Inside a survey boat's stern this tray holds two motor controllers, whose heat it must spread, and the drive board, and it is lowered through a hatch opening 420 wide; 60 a year. From the centreline (x to port) and the front screws (y aft), M6 screws hold it at (±190; 0, 34) and, on a floor pad, at (0; 198); the controllers (72 x 32) sit at (±128; 16) with M4 screws ±22 along y, and the 150 x 126 board at (0; 121) on M3 posts at (±69; ±57) and (±34; 57) from its middle. The battery plug on the board, at (10; 173), is pushed and pulled with 100 N, and leads to the stern must be tied at y = 224: 6 mm ones at x = 190, -190 and -140, 4 mm ones at -100 and -30.

The controllers bolt flat onto aluminium, which takes their heat; 3 mm 5052 sheet does this and bends cleanly. The front part is 414 wide, to reach both rows of screws and still pass the hatch.

Behind it a tongue carries the board, 170 wide between two side lips of 18. The plug lies 139 behind the second pair of screws and the floor pad 164, so the pad takes about 139 / 164 of each push, 85 N, and the tongue hardly bends.

Past the pad the sheet widens again to a flat bar, 414 x 36, with a slot on each side of every lead for its tie. Gaps of 8 before and behind the tongue's lips leave them free to bend. Controllers and board go onto clinched nuts and standoffs.

CAD program (build123d, mm):

```python
"""Aft tray. Its wings are screwed down at the front and spread the controllers' heat; its tongue reaches aft, is screwed to the floor pad, and ends in a bar that holds the stern's leads.

Here the front screws stand at y = 402, and z = 0 is the tray's underside."""

from build123d import *

SIDES = (1, -1)
M6_CLEAR = 6.6
THRUSTER_X = 190
CORNER_R = 6
TRAY_T, TRAY_R, TRAY_LIP, TRAY_HALF = 3, 4, 18, 207
AFT_TRAY_Y, AFT_TRAY_SCREWS, TONGUE_HALF, TONGUE_RELIEF = (380, 452, 600), (402, 436), 88, 8
FLOOR_PAD_XY = (0, AFT_TRAY_Y[2])
TIE_BAR_W, TIE_SLOT = 36, (3, 6)
TIE_BAR_Y = AFT_TRAY_Y[2] + TONGUE_RELIEF + TIE_BAR_W / 2
TIE_BAR_X = dict(port=THRUSTER_X, starboard=-THRUSTER_X, gnss=-140, switch=-100, stop=-30)
CLINCH_HOLE = 5.4
STANDOFF_D = 4.2
EAR = 12
CONTROLLERS = [dict(at=(s * 128, 418), size=(72, 32, 18), screws=(0,), plugs=(-24, 0, 24), aft=False) for s in SIDES]
DRIVE_BOARD = dict(at=(0, 523), size=(150, 126), holes=[(s * x, y) for s in SIDES for x, y in ((69, 57), (34, 57), (69, -57))],
                   sockets=dict(inlet=dict(J1=(10, 52)), power=dict(J2=(50, -53), J3=(-50, -53)), loop=dict(J4=(-52, 40)), signal=dict(J5=(52, 40))))
INSTRUMENT_BOARD = dict(at=(-110, -3), size=(130, 70), holes=[(x, e * 29) for x in (-59, 0, 59) for e in SIDES],
                        sockets=dict(inlet=dict(J1=(-38, 26)), outlet=dict(J2=(-42, -26), J3=(-20, -26), J4=(20, -26)), signal=dict(J5=(42, -26)), loop=dict(J6=(42, 25))))
BOARDS = (DRIVE_BOARD, INSTRUMENT_BOARD)
JACKET_D = 6
WIRE_D = 4


def strip(points, thickness, radius):
    """The section of bent sheet along a middle line."""
    with BuildSketch() as section:
        with BuildLine():
            FilletPolyline(*points, radius=radius + thickness / 2)
        trace(line_width=thickness)
    return section.sketch


def channel(left, right, height, thickness, radius):
    """The section of a channel that stands on its web, by its outside sizes."""
    a, b, web = left + thickness / 2, right - thickness / 2, thickness / 2
    return strip([(a, height), (a, web), (b, web), (b, height)], thickness, radius)


def unit_screws(unit):
    """Where a unit's screws stand on its tray."""
    return [(unit["at"][0] + x, unit["at"][1] + e * (unit["size"][1] + EAR) / 2) for x in unit["screws"] for e in SIDES]


def on_board(board, places):
    return [(board["at"][0] + x, board["at"][1] + y) for x, y in places]


AFT_NUTS = [place for unit in CONTROLLERS for place in unit_screws(unit)]
AFT_POSTS, FORE_POSTS = (on_board(board, board["holes"]) for board in BOARDS)
AFT_TRAY_HOLES = [(M6_CLEAR, [(s * THRUSTER_X, y) for s in SIDES for y in AFT_TRAY_SCREWS] + [FLOOR_PAD_XY]), (CLINCH_HOLE, AFT_NUTS), (STANDOFF_D, AFT_POSTS)]
AFT_TIES = {d: [(TIE_BAR_X[name], TIE_BAR_Y) for name in names] for d, names in ((JACKET_D, ("port", "starboard", "gnss")), (WIRE_D, ("switch", "stop")))}


def tie_slots(ties):
    """A slot on each side of each lead."""
    with BuildSketch() as slots:
        for d, places in ties.items():
            with Locations(*places), GridLocations(d + TIE_SLOT[0], 0, 2, 1):
                RectangleRounded(*TIE_SLOT, 0.5)
    return slots.sketch


front, waist, back = AFT_TRAY_Y
with BuildPart() as tray:
    with BuildSketch(Plane.YZ):
        add(strip([(front + TRAY_T / 2, TRAY_LIP), (front + TRAY_T / 2, TRAY_T / 2), (waist, TRAY_T / 2)], TRAY_T, TRAY_R))
    extrude(amount=TRAY_HALF, both=True)
    fillet(tray.edges().filter_by(Axis.Z).group_by(Axis.Y)[-1] + tray.edges().filter_by(Axis.Y).group_by(Axis.Z)[-1], CORNER_R)
    with Locations((0, waist)):
        Box(2 * (TONGUE_HALF - TRAY_T - TRAY_R), TONGUE_RELIEF, TRAY_T, align=(Align.CENTER, Align.MIN, Align.MIN))
    with BuildSketch(Plane.XZ.offset(-back)):
        add(channel(-TONGUE_HALF, TONGUE_HALF, TRAY_LIP, TRAY_T, TRAY_R))
    extrude(amount=back - waist - TONGUE_RELIEF)
    fillet(tray.edges().filter_by(Axis.X).group_by(Axis.Z)[-1].filter_by(lambda e: e.center().Y > waist), CORNER_R)
    with BuildSketch():
        with Locations((0, back)):
            Rectangle(2 * (TONGUE_HALF - TRAY_T - TRAY_R), TONGUE_RELIEF, align=(Align.CENTER, Align.MIN))
        with Locations((0, TIE_BAR_Y)):
            RectangleRounded(2 * TRAY_HALF, TIE_BAR_W, CORNER_R)
        add(tie_slots(AFT_TIES), mode=Mode.SUBTRACT)
    extrude(amount=TRAY_T)
    for d, places in AFT_TRAY_HOLES:
        with Locations(*places):
            Hole(d / 2, TRAY_T)

result = tray.part
```
